When our pool robot is lifted out, its water leaves through round drains in the tray's floor. Your part keeps the dirt from leaving with it.

Take the drain's centre as datum. The opening is 44 mm across, round a 10 mm hub with a 4 mm hole for a valve stem. Six spokes join hub and rim. The floor is 3 mm thick there and is moulded in ASA around your part, which lies at mid-thickness.

It must stop debris of 0.2 mm and pass water freely. It sees chlorinated water and the weight of some 100 mm of water. The robot's main filter uses woven polyester with 0.18 mm openings, bought on the roll. We need 100,000 a year.

The main filter's polyester already stops 0.2 mm and stands pool water, so I cut this screen from the same roll. It is 0.3 mm thick, thin enough for the 3 mm floor to close over both faces.

The shape is a plain ring, 49 mm outside and 7 mm inside. That puts 2.5 mm of mesh into the plastic round the opening and 1.5 mm into the hub. The inner edge still stays 1.5 mm clear of the stem's hole, so no threads reach the valve. The spokes hold the mesh in between.

A steel-rule die cuts it in one stroke. The ring has no right way up or round, which makes it simple to lay in the mould.

The part in build123d (millimetres):

```python
"""Drain screen. The tray is moulded round it.

The drain's centre lies on the Z axis. Z runs up from the pool floor, so the screen's underside is at 14.7, the middle of the tray's floor.
"""

from build123d import *

WALL = 3  # thickness of the tray's floor
TRAY_Z = 12
DRAIN_D = 44
DRAIN_LAP = 2.5
DRAIN_HUB_D = 10
VALVE_T = 1.2
DRAIN_Z = TRAY_Z + VALVE_T
SCREEN_Z = DRAIN_Z + WALL / 2
MESH_T = 0.3


def level(z):
    return Plane.XY.offset(z)


with BuildPart() as screen:
    with BuildSketch(level(SCREEN_Z)):
        Circle(DRAIN_D / 2 + DRAIN_LAP)
        Circle(DRAIN_HUB_D / 2 - 1.5, mode=Mode.SUBTRACT)
    extrude(amount=MESH_T)

result = screen.part
```
